Please draw the output shaft of a gantry's belt reducer. All distances are from the middle of its bearing block, and alike on both sides unless stated.

A pulley of 10 mm bore fills the space out to 11.5 mm. It has a keyway for a 3 x 3 x 14 mm round-ended key, whose middle belongs 2.5 mm to the right. Bearing inner rings, 10 mm bore, sit from 15.7 to 21.7 mm and are pressed on. Coupling hubs, 10 mm bore, grip from 40.7 to 50.7 mm and end at 56.2 mm. The next shaft begins at 64 mm.

The belt drives with 225 N at most; tensioned, its two strands together pull the shaft with up to 1.5 times that, 340 N, 3.5 mm left of the middle. Torque peaks at 5.2 N m and may all leave by one end. The shaft goes in endways, through the pulley with its belt already in place, and the bearings follow. 300 a year.

Going in endways through a waiting pulley rules out a shoulder on the side that leads. One on the other side could pass, but would take thicker bar and more turning, so the shaft is 10 mm along its whole length. Spacers can place the bearings instead. It is 112 mm long: each end reaches 56 mm, fills the coupling's grip and stays 8 mm short of the next shaft. Both ends have 0.5 mm chamfers to lead them in.

The only cut is the key's seat, 14 mm long and 3 mm wide, its floor 3.2 mm from the axis. It is also the weakest place. The bearings' middles are 37.4 mm apart, so the belt bends the shaft with 340 x 15.2 x 22.2/37.4 = 3,070 N mm. Counting only the 8.2 mm round that fits beside the seat, that is 57 MPa of bending, with 48 MPa of torsion from the full 5.2 N m. C45 carries this easily.

It is turned and then ground, to k5 where the bearings are pressed on.

The model, in build123d:

```python
"""Output shaft, along Z from its left end; the middle of the bearing block is at Z = 56."""

from build123d import *

SHAFT_D = 10  # ground to k5 where it runs in bearings
KEY_W = 3
KEY_L = 14
KEY_FLOOR = 3.2
TEETH_L = 16
HUB_L = 7
REDUCER_KEY_Z = 14
OUTPUT_SHAFT_L = 112


def outline(points, plane=Plane.XY):
    """A closed sketch through (x, y) or (x, y, corner radius)."""
    with BuildSketch() as sketch:
        Polygon(*[p[:2] for p in points], align=None)
        for x, y, radius in (p for p in points if len(p) == 3):
            fillet(sketch.vertices().sort_by_distance((x, y, 0))[0], radius)
    face = sketch.face()
    return plane * (face if face.normal_at().Z > 0 else -face)


def slot(at, length, width, angle=0, plane=Plane.XY):
    with BuildSketch() as sketch:
        with Locations(at):
            SlotOverall(length, width, rotation=angle)
    return plane * sketch.face()


def turned(points):
    """Revolves (radius, z) about Z."""
    revolve(outline(points, Plane.XZ), Axis.Z)


def bar(d, z0, z1, edge=0.5):
    turned([(0, z0), (d / 2 - edge, z0), (d / 2, z0 + edge), (d / 2, z1 - edge), (d / 2 - edge, z1), (0, z1)])


def cut(sketch, amount, **how):
    extrude(sketch, amount, mode=Mode.SUBTRACT, **how)


def key_outline(z):
    """A parallel key on the +X side of a 10 mm shaft, on the floor of its seat."""
    return slot((0, z), KEY_L, KEY_W, 90, Plane.YZ.offset(KEY_FLOOR))


OUTPUT_KEY_Z = (OUTPUT_SHAFT_L - TEETH_L - HUB_L) / 2 + REDUCER_KEY_Z
length = OUTPUT_SHAFT_L
keys = [OUTPUT_KEY_Z]

with BuildPart() as part:
    bar(SHAFT_D, 0, length)
    for z in keys:
        cut(key_outline(z), KEY_W)

result = part.part
```
